A gimbal's camera sits on this plate, and is balanced by moving it. The plate shifts 7.5 mm either way sideways on a crossbar, and the camera shifts 12 mm aft on the plate.

Origin: centre of the crossbar's top, lens towards -y. The bar spans y ±7. Between x ±27.5 its top is cut down by 4 mm, to a floor 5 mm thick with a cross slot for an M5 x 12 lever screw from below. With that screw out, plate and camera must draw out forward.

The camera's 1/4-20 thread is 6.5 mm deep and starts at y 10. Its screw is 9.5 mm long, with a head 10 mm across and 2.5 mm high. A 1 mm rubber pad lies under the camera, whose base must be 4 mm above the origin.

Camera and lens weigh up to 1.2 kg, or 35 N at 3 g. They must not twist on the bar. 60 a year.

The plate needs flat faces, a stepped underside and slots, so it is milled from 6061, the underside first and the top then faced.

The top is 40 x 84 mm and 3 mm thick, which with the pad brings the camera to 4 mm. Below it a keel 24 mm wide stands 4 mm deep on the bar's floor. In front the keel goes 1 mm deeper, as a lip against the bar's front face. The lip stops the camera from twisting, and lets the plate leave forward only.

The M5 thread lies over the bar's centre. The lever screw has 7 mm of thread there and ends flush with the top.

The camera screw runs in a 6.6 mm slot from y 10 to 22, with a 10.6 mm slot below it for the head. At y 10 the head reaches over the bar, so it is sunk until it clears the floor by 0.5 mm. The screw then has 4.5 mm in the camera.

The model, in OpenSCAD:

```openscad
// Camera plate. Origin over the bottom bar, against whose front the keel's lip lies: with the lever
// screw out, plate and camera draw out forward. The camera slides aft in the counterbored slot.

$fn = 96;

BAR_W = 14;
CAMERA_PLATE_W = 40;
CAMERA_PLATE_T = 3;
CAMERA_PLATE_FRONT = -38;
CAMERA_PLATE_BACK = 46;
KEEL_W = 24;
KEEL_T = 5;
SADDLE_DEPTH = 4;
TRIPOD_Y = 10;
TRIPOD_SHIFT = 12;
TRIPOD_SEAT = -1;
eps = 0.01;

keel_front = -BAR_W / 2 - 6;
keel_back = TRIPOD_Y + TRIPOD_SHIFT + 8;

module rounded_rectangle(width, front, back, r) {
    translate([-width / 2 + r, front + r])
        offset(r)
            square([width - 2 * r, back - front - 2 * r]);
}

module slot(width) {
    hull()
        for (y = [TRIPOD_Y, TRIPOD_Y + TRIPOD_SHIFT])
            translate([0, y])
                circle(d = width);
}

difference() {
    union() {
        linear_extrude(CAMERA_PLATE_T)
            rounded_rectangle(CAMERA_PLATE_W, CAMERA_PLATE_FRONT, CAMERA_PLATE_BACK, 5);
        translate([0, 0, -KEEL_T])
            linear_extrude(KEEL_T + eps)
                rounded_rectangle(KEEL_W, keel_front, keel_back, 3);
    }

    translate([-KEEL_W, -BAR_W / 2 - 0.05, -KEEL_T - eps])
        cube([2 * KEEL_W, keel_back + BAR_W / 2 + 0.05 + eps, KEEL_T - SADDLE_DEPTH + eps]);

    // head and shank of the 1/4-20 camera screw
    translate([0, 0, -KEEL_T - eps]) {
        linear_extrude(KEEL_T + TRIPOD_SEAT + eps)
            slot(10.6);
        linear_extrude(KEEL_T + CAMERA_PLATE_T + 2 * eps)
            slot(6.6);
    }

    translate([0, 0, -KEEL_T - eps])
        cylinder(d = 5, h = CAMERA_PLATE_T + KEEL_T + 2 * eps);
}
```
